Sheet for the stator core of a 3.5 kW servo motor, stacked 80 mm long. Datum: the shaft axis.

- Rotor: 106.2 across, eight poles, 1.0 T peak in the gap, up to 3,000 rpm.
- Frame: aluminium, bored to 163 and fitted at 150 °C. It must still grip at 100 °C against 50.1 N m.
- Winding: twelve coils, one to a tooth. Each takes 13.8 mm radially and 6.7 mm on each side of its tooth, plus 1.6 mm of insulation all round.
- The winder's nozzle needs 10 mm free beside a coil, and something to hold each tooth by.
- Enough for 6,000 stators a year. That is 960,000 pieces.

Eight poles at 3,000 rpm make 200 Hz, for which 0.5 mm electrical steel is a fair balance of loss and price. Nearly a million sheets a year call for a progressive die.

The bore of 107.6 leaves a 0.7 mm gap to the rotor. The outside is 163.25, so the frame grips with 0.25 mm cold and about 0.11 at 100 °C. Teeth are 13.5 wide: 1.0 T × 0.83 × 28.2 mm of tooth pitch / 13.5 gives about 1.7 T. Between radius 56 and 73 their flanks are parallel, which takes 13.8 of coil and two walls of insulation.

A nozzle can't work through slot mouths of 5 mm. So the rim is slit between the teeth, down to a 1 mm hole and a web of 0.6. Once the stack is bonded, one of the twelve webs is cut through, and the ring opens into a straight chain with a pitch of 42 mm. Coils 30 mm wide then stand 12 mm apart. The wound chain is closed round a mandrel and laser-welded at the cut. A half-round notch behind each tooth holds it in the winder and lines up the stack.

The part in build123d (millimetres):

```python
"""Stator lamination."""

import math
from build123d import *

CUT = Mode.SUBTRACT
CORNER_R = 0.5  # of punched and pressed outlines
STATOR_SEAT, STATOR_SHRINK = 163, 0.25  # the frame goes on at 150 C; at 100 C, 0.06 or more is left, which holds 500 N m
STATOR_D = STATOR_SEAT + STATOR_SHRINK
STATOR_BORE = 107.6
SHEET = 0.5
TEETH = 12
TOOTH_W, TIP_BACK, YOKE_AT, YOKE_HALF, SLOT_MOUTH, CLEAT_D = 13.5, 56, 73, 16, 5, 3
HINGE_WEB, HINGE_HOLE, SLIT = 0.6, 1, 0.02  # the yoke is slit between the teeth, which hang together by a web at the rim


def polar(radius, angle):
    return radius * math.cos(math.radians(angle)), radius * math.sin(math.radians(angle))


def on_circle(diameter, angles):
    return [polar(diameter / 2, a) for a in angles]


def lean(length, angle):
    return length * math.tan(math.radians(angle))


def prism(sketch, z0, z1, draft=0, mode=Mode.ADD):
    """Extrudes a sketch from z0 to z1, narrowing by its draft."""
    faces = [face.moved(Pos(0, 0, z0)) for face in sketch.faces()]
    extrude([f if f.normal_at().Z * (z1 - z0) > 0 else -f for f in faces], amount=abs(z1 - z0), taper=draft, mode=mode)


def circles(diameter, places=((0, 0),)):
    with BuildSketch() as sketch:
        with Locations(*places):
            Circle(diameter / 2)
    return sketch.sketch


def annulus(outside, inside):
    with BuildSketch() as sketch:
        Circle(outside / 2)
        Circle(inside / 2, mode=CUT)
    return sketch.sketch


CLEATS = on_circle(STATOR_D, range(0, 360, 360 // TEETH))  # hold each tooth in the winder, and clock the stack
HINGE_ANGLES = [360 * (k + 0.5) / TEETH for k in range(TEETH)]
HINGE_HOLES = on_circle(STATOR_D - 2 * HINGE_WEB - HINGE_HOLE, HINGE_ANGLES)
SLITS = list(zip(on_circle(2 * YOKE_AT, HINGE_ANGLES), HINGE_HOLES))


def slot_corners():
    """The slot that follows the tooth on +x."""
    half = 180 / TEETH
    mouth = lambda x: lean(x, half) - SLOT_MOUTH / 2 / math.cos(math.radians(half))
    inner = STATOR_BORE / 2 - 5
    side = [(inner, mouth(inner)), (TIP_BACK, mouth(TIP_BACK)), (TIP_BACK, TOOTH_W / 2), (YOKE_AT, TOOTH_W / 2), (YOKE_AT, YOKE_HALF)]
    return side + [polar(math.hypot(x, y), 2 * half - math.degrees(math.atan2(y, x))) for x, y in side[::-1]]


def rounded_polygon(corners):
    with BuildSketch() as sketch:
        Polygon(*corners, align=None)
        fillet(sketch.vertices(), CORNER_R)
    return sketch.sketch


def stator_section():
    slot = rounded_polygon(slot_corners())
    with BuildSketch() as section:
        add(annulus(STATOR_D, STATOR_BORE))
        with PolarLocations(0, TEETH):
            add(slot, mode=CUT)
    return section.sketch


with BuildPart() as lamination:
    prism(stator_section(), 0, SHEET)
    prism(circles(CLEAT_D, CLEATS) + circles(HINGE_HOLE, HINGE_HOLES), 0, SHEET, mode=CUT)
    with BuildSketch():  # sheared, so that their flanks close on each other
        for (start, end), angle in zip(SLITS, HINGE_ANGLES):
            with Locations(start):
                Rectangle(math.dist(start, end), SLIT, rotation=angle, align=(Align.MIN, Align.CENTER))
    extrude(amount=SHEET, mode=CUT)

result = lamination.part
```
